Along the outside of a robot's lower arm runs a 19.2 mm conduit with the hand's air line, and this part is the floor and lower sides of the duct that keeps cartons off it. It sits on two bosses with M4 threads 130 mm apart, whose screws also hold two cable saddles inside the duct, and it carries two covers, centred 48 mm either side of its middle, each on four knurled press-in posts with a 4.3 mm shank, 57 mm apart across and 30 mm along. The covers are 80 mm wide and 94 mm long at their lower edges, which end 21 mm above the bosses; the duct takes knocks from cartons, swings with the arm, and is needed 300 times a year.

A duct floor with two sides is a channel, so I laser-cut 2 mm S235 and bend it twice. Steel takes knocks and gives the posts' knurls something to bite into.

The channel is 80 mm wide outside, flush with the covers, and 192 mm long, so that both covers stand end to end on it. Its sides are 20 mm high and stop 1 mm below the covers' edges: the joint stays nearly closed, and the covers still seat on their posts.

Two 4.5 mm holes on the centreline take the M4 screws. The eight post holes are 4.2 mm, 0.1 mm under the knurl. They are drilled in a jig after bending, because a press fit needs a truer hole than the laser leaves. Their edges stay 4 mm away from the bends. The guard is tumbled, which rounds the edges that a hand meets, and painted.

CAD program (CadQuery, mm):

```python
"""Hose guard."""

import cadquery as cq

CLEAR = {3: 3.4, 4: 4.5, 5: 5.5, 6: 6.6, 8: 9, 10: 11, 16: 18}
HOSE_GUARD_W = 80
HOSE_GUARD_T = 2
HOSE_GUARD_PITCH = 130
HOSE_GUARD_L = 192
HOSE_GUARD_H = 20
GUARD_POST_D = 4.2


def corners(a, b):
    return [(i * a / 2, j * b / 2) for i in (-1, 1) for j in (-1, 1)]


def bend_radius(t):
    return 1.5 * t


HOSE_GUARD_HOLES = [(0, -HOSE_GUARD_PITCH / 2), (0, HOSE_GUARD_PITCH / 2)]
GUARD_COVERS = (-HOSE_GUARD_L / 4, HOSE_GUARD_L / 4)
GUARD_COVER_HOLES = corners(57, 30)
GUARD_POSTS = [(u, middle + v) for middle in GUARD_COVERS for u, v in GUARD_COVER_HOLES]

inside = (
    cq.Workplane("XY", origin=(0, 0, HOSE_GUARD_T))
    .box(HOSE_GUARD_W - 2 * HOSE_GUARD_T, HOSE_GUARD_L + 2, HOSE_GUARD_H, centered=(True, True, False))
    .edges("|Y and <Z")
    .fillet(bend_radius(HOSE_GUARD_T))
)
holes = (
    cq.Workplane("XY", origin=(0, 0, -1))
    .pushPoints(HOSE_GUARD_HOLES)
    .circle(CLEAR[4] / 2)
    .extrude(HOSE_GUARD_T + 2)
)
post_holes = (
    cq.Workplane("XY", origin=(0, 0, -1))
    .pushPoints(GUARD_POSTS)
    .circle(GUARD_POST_D / 2)
    .extrude(HOSE_GUARD_T + 2)
)

result = (
    cq.Workplane("XY")
    .box(HOSE_GUARD_W, HOSE_GUARD_L, HOSE_GUARD_H, centered=(True, True, False))
    .edges("|Y and <Z")
    .fillet(bend_radius(HOSE_GUARD_T) + HOSE_GUARD_T)
    .cut(inside)
    .edges("|X and >Z")
    .fillet(1)
    .cut(holes)
    .cut(post_holes)
)
```
